A servo's output axle is held in its hub by friction alone and could work its way out. This wheel goes on the axle's free end, stops it on that side, and lets a builder turn the axle with two fingers.

Dimensions start from the hub's outer face, on the axle's axis. The face is 24 mm in diameter and turns with the wheel. The axle stands 8 mm out of it; its section is a cross, 4.8 mm across with 1.85 mm arms. It is pushed in by hand and must hold by friction. A fixed beam passes 12.1 mm from the axis.

If the motor drives while someone holds the wheel, the axle gives up to 0.4 N m. Quantity: 200,000 a year, for indoor use.

Four round knobs give fingers a better hold than a plain disc of the same size. They are 6 mm in diameter, centred 8.9 mm from the axis, so the wheel reaches 11.9 mm and clears the beam by 0.2 mm.

Held by two opposite knobs, 0.4 N m puts 0.4 / (2 x 0.0089) = 22 N on each. The arms are 3 mm wide and 3.2 mm thick. Where they meet the 7.4 mm hub they see 22 x 5.2 / 4.8 = 24 MPa, which ABS can bear.

The hub is 7.8 mm long and uses nearly all the axle offered. Its cross hole grips the tips by 0.09 mm over the middle 5 mm, then widens toward both ends. That eases both assembly and ejection.

Everything is symmetrical about the middle plane, so a simple two-plate injection mould makes it.

The part in CadQuery (millimetres):

```python
"""Knob wheel. Its axle lies on z and its middle plane on z = 0; the servo hub's outer face is at z = -4.1."""

import math

import cadquery as cq

PITCH = 8
BEAM_T = 7.8
DRAFT = 0.7
AXLE_D, AXLE_ARM = 4.8, 1.85  # the kit's cross axle
CROSS_GRIP = 0.09  # its hole grips the four tips, and drives by the flanks
SLEEVE_D = 7.4
KNOB_D, KNOB_R = 6, 8.9


def waisted(outline, height, draft=DRAFT):
    """A flat shape with draft both ways from its middle plane."""
    return outline.extrude(height / 2, taper=draft).mirror("XY", (0, 0, 0), union=True)


def flared(outline, z0, z1):
    """Two cores that widen from +z0 and -z0 toward the faces."""
    return outline.extrude(z1 - z0, taper=-0.55).mirror("XY", (0, 0, 0), union=True)


def disc(diameter):
    return cq.Workplane("XY").circle(diameter / 2)


def cross(diameter, arm, z=0):
    r, a = diameter / 2, arm / 2
    x = math.sqrt(r**2 - a**2)
    return (
        cq.Workplane("XY", origin=(0, 0, z))
        .moveTo(x, -a)
        .threePointArc((r, 0), (x, a))
        .lineTo(a, a)
        .lineTo(a, x)
        .threePointArc((0, r), (-a, x))
        .lineTo(-a, a)
        .lineTo(-x, a)
        .threePointArc((-r, 0), (-x, -a))
        .lineTo(-a, -a)
        .lineTo(-a, -x)
        .threePointArc((0, -r), (a, -x))
        .lineTo(a, -a)
        .close()
    )


def cross_hole(length=PITCH):
    return cross(AXLE_D - CROSS_GRIP, AXLE_ARM, -length / 2).extrude(length)


def eased_cross_hole(length=PITCH):
    """A cross hole that grips in its middle and has draft toward both mouths."""
    mouths = flared(cross(AXLE_D + 0.1, AXLE_ARM + 0.1, 2.5), 2.5, length / 2)
    return cross_hole(length).union(mouths)


knob = waisted(disc(KNOB_D), KNOB_D).faces("<Z or >Z").edges().fillet(1.8)
knobs = (
    cq.Workplane("XY")
    .polarArray(KNOB_R, 0, 360, 4)
    .eachpoint(lambda loc: knob.val().moved(loc))
)

result = (
    waisted(disc(SLEEVE_D), BEAM_T)
    .union(waisted(cross(2 * KNOB_R, 3), 3.2))
    .union(knobs)
    .cut(eased_cross_hole())
)
```
